Two parallel girders form the spine of a container carrier. This part ties them together where heavy equipment bays hang on their outer faces.

Heights are from the ground, widths from the vehicle's centre line.

- The girder webs' inner faces are 424 out on each side. The lower flanges' tops are at 760 and the upper flanges' undersides at 1,620. Both are welded to the webs with continuous seams.
- On each side a bay's bracket pulls outward on the web at 1,260 and pushes inward at 1,020, with 10 kN each.
- A cable loom about 100 across passes on each side, 290 out at a height of 1,535.
- Air lines and a compressor cable pass within 200 of the centre line at 1,200.
- 120 a year.

The job is to keep two webs upright and parallel, so the part is a flat plate from web to web over the girder's full depth: 848 x 860, 10 thick, laser-cut in S355. All four corners are cut back by 25 to pass over the girders' own seams.

Two 130 holes take the looms. One window, 600 wide and 400 high with 120 corner radii, lets the air lines and the compressor cable through.

The window leaves a strip 124 wide beside each web, just where the bay's bracket acts. Its couple is 10 kN x 0.24 m = 2.4 kNm. If the strip took that alone it would see 2.4 million / (10 x 124² / 6) = 94 MPa, which S355 carries easily.

CAD program (CadQuery, mm):

```python
"""Deep cross member."""

import cadquery as cq

DECK_Z = 1640
GIRDER_Y = 430
FLANGE_T = 20
WEB_T = 12
WEB_IN = GIRDER_Y - WEB_T / 2
WEB_TOP = DECK_Z - FLANGE_T
WEB_LOW = 760
CROSS_T = 10
DUCT_Y, DUCT_Z, DUCT_D = 290, 1535, 130  # cable ways through the cross members


def cross_plate(bottom, t):
    """A plate from web to web, with its corners cut back for the girders' seams, and two cable ways."""
    plate = (
        cq.Workplane("YZ")
        .center(0, (bottom + WEB_TOP) / 2)
        .rect(2 * WEB_IN, WEB_TOP - bottom)
        .extrude(t)
        .edges("|X")
        .chamfer(25)
    )
    ducts = (
        cq.Workplane("YZ")
        .pushPoints([(-DUCT_Y, DUCT_Z), (DUCT_Y, DUCT_Z)])
        .circle(DUCT_D / 2)
        .extrude(t)
    )
    return plate.cut(ducts)


def make_deep_cross_member():
    window = (
        cq.Workplane("YZ")
        .center(0, (880 + 1280) / 2)
        .rect(600, 1280 - 880)
        .extrude(CROSS_T)
        .edges("|X")
        .fillet(120)
    )
    return cross_plate(WEB_LOW, CROSS_T).cut(window)


result = make_deep_cross_member()
```
